Two angular contact bearings, 25 × 47 × 12 mm, sit back to back on a shaft. A circlip in the housing separates their outer rings. Something must separate the inner rings, so that a locknut can clamp them without changing the preload ground into the pair.

Requirements:
- Circlip between the outer rings: 1.75 mm thick nominal, varying a little from piece to piece. Its lugs reach in to 38 mm diameter.
- Inner rings: 25 mm bore, faces out to 32 mm diameter.
- Shaft: 25 mm, k6 over this length.
- Clamping force: about 10 kN, steady.
- It turns with the shaft, in grease, behind a seal.
- Quantity: 20 a year.

The thickness decides everything here. If the inner rings stood further apart or closer than the outer ones, the locknut would change the preload. So the ring is ground on both faces to the thickness of the circlip it is paired with, nominally 1.75 mm.

Bore and outside only need to clear, so a laser cuts them from C45 sheet. The 25.2 mm bore passes the k6 seat freely. The 31 mm outside stays within the inner rings' faces and 3.5 mm from the circlip's lugs. The ring's face is 256 mm², so 10 kN gives about 39 MPa, far below what the steel bears.

It has no chamfers, which on so thin a ring would only take away bearing face. It stays unplated, because plating would alter the ground thickness, and the grease protects it.

CAD program (build123d, mm):

```python
"""Bearing spacer."""

from functools import cache
from build123d import *

BEARING_D = 25
CLIP_T = 1.75
SPACER_D = 31


def outline(*corners, on=Plane.XY):
    """A polygon; a corner's third number is its radius."""
    with BuildSketch(on) as sketch:
        Polygon(*[c[:2] for c in corners], align=None)
        for x, y, r in (c for c in corners if len(c) == 3):
            fillet(sketch.vertices().sort_by_distance((x, y, 0))[0], r)
    return sketch.sketch


def section(outside, inside=None):
    """The half section between two sides, to be revolved."""
    inside = inside or [(0, outside[0][1]), (0, outside[-1][1])]
    return outline(*outside, *inside[::-1], on=Plane.XZ)


def band(inner, outer, z0, z1):
    """The half section of a plain ring or groove, from its diameters."""
    return section([(outer / 2, z0), (outer / 2, z1)], [(inner / 2, z0), (inner / 2, z1)])


@cache
def make_bearing_spacer():  # between the inner rings, ground as thick as the circlip between the outer ones
    with BuildPart() as spacer:
        revolve(band(BEARING_D + 0.2, SPACER_D, 0, CLIP_T))
    return spacer.part


result = make_bearing_spacer()
```
